- The ring sits on a pivot pin in a robot's leg, and keeps a rocking link away from the plate beside it.
- Pin: 7.985 mm across, fixed in the plate.
- Gap between the plate and the link's bush: 3.0 mm. The link needs 0.1 mm of end play on this side.
- The bush shows either a 15 mm flange or a plain end, 10 mm outside with a 0.3 mm chamfer. One ring must suit both.
- It may not stand out beyond the 15 mm flange.
- Side thrust: up to 430 N, from a 750 N landing with the leg splayed 35 degrees.
- Quantity: 120 a year.

The gap less the play gives the length, 2.9 mm. It is the one size that matters, because it sets how far the link can wander sideways.

The bore is 8.2 mm, an easy slip over the pin, which already carries the radial load. The outside is 11.1 mm. That covers the bush's plain 10 mm end completely and stays well inside the 15 mm flange, so the same ring fits both places.

On the plain end the contact is a narrow band from 8.2 to 9.4 mm, about 16.6 mm². The 430 N thrust presses there with 26 MPa, a tenth of what 6061 bears. I turn the rings from bar, where facing and parting set the length directly.

The model, in CadQuery:

```python
"""Spacer ring."""

import cadquery as cq

HALF_H = 28
HORN_Z = 36
BUSH_BORE = 8
BUSH_WALL = 1
END_PLAY = 0.1
PLATE = 4
TIE_D = 11.1
BUSH_IN = HORN_Z - BUSH_WALL - END_PLAY
RING_H = BUSH_IN - HALF_H - PLATE

diameter = TIE_D
bore = BUSH_BORE + 0.2
thick = RING_H

result = cq.Workplane("XY").circle(diameter / 2).circle(bore / 2).extrude(thick)
```
